When the bonnet of this car is shut, it must rest on something soft near each front corner, so that it neither rattles nor marks the paint. Two per car, 200,000 a year.

The stop sits on the flat top of a painted steel crossmember, 1.5 mm thick, in a round 14 mm hole. The hole's centre on the top face is the datum. Only the top can be reached at assembly, and the fitter has no tool. With the latches closed the bonnet presses with about 100 N, and its inner panel should then settle between 10 and 11 mm above the sheet. Bonnet and crossmember are both flat for 20 mm round the centre. Slamming is frequent. The stop sees rain, sunlight, frost and engine heat, and must stay in its hole when the bonnet lifts.

EPDM rubber stands weather, ozone and under-bonnet heat, and lets the stop hold itself in the sheet. It is pressed in a mould that parts along the axis, over a core pin.

The head is 34 mm across and 11 mm high. 100 N on its flat top, about 660 mm², is only 0.15 MPa, so it settles by a few tenths of a millimetre and stays within the 10 to 11 mm.

Below the head a 14 mm neck, as long as the sheet is thick, fills the hole. Under it a barb 16.4 mm across tapers to 12 mm, so it finds the hole and snaps through by thumb. A 6 mm bore runs up from below through neck and barb, which lets the barb fold inward on its way. It ends 5 mm inside the head, leaving 6 mm of solid rubber under the bonnet.

The model, in CadQuery:

```python
"""Bonnet buffer."""

import cadquery as cq

SHEET = 1.5
BUFFER_HOLE = 14
BUFFER_BORE = 6


def buffer(*head):
    """A hollow rubber stop, buttoned into the crossmember."""
    r = BUFFER_HOLE / 2
    return (
        cq.Workplane("XZ")
        .polyline([
            (BUFFER_BORE / 2, -6),
            (r - 1, -6),
            (r + 1.2, -SHEET - 1),
            (r + 1.2, -SHEET),
            (r, -SHEET),
            (r, 0),
            *head,
            (0, 5),
            (BUFFER_BORE / 2, 5),
        ])
        .close()
        .revolve(360, (0, 0), (0, 1))
        # blind end of the bore
        .edges(cq.selectors.NearestToPointSelector((0, 0, 5)))
        .fillet(1)
    )


result = buffer((17, 0), (16.5, 11), (0, 11)).faces(">Z").edges().fillet(2)
```
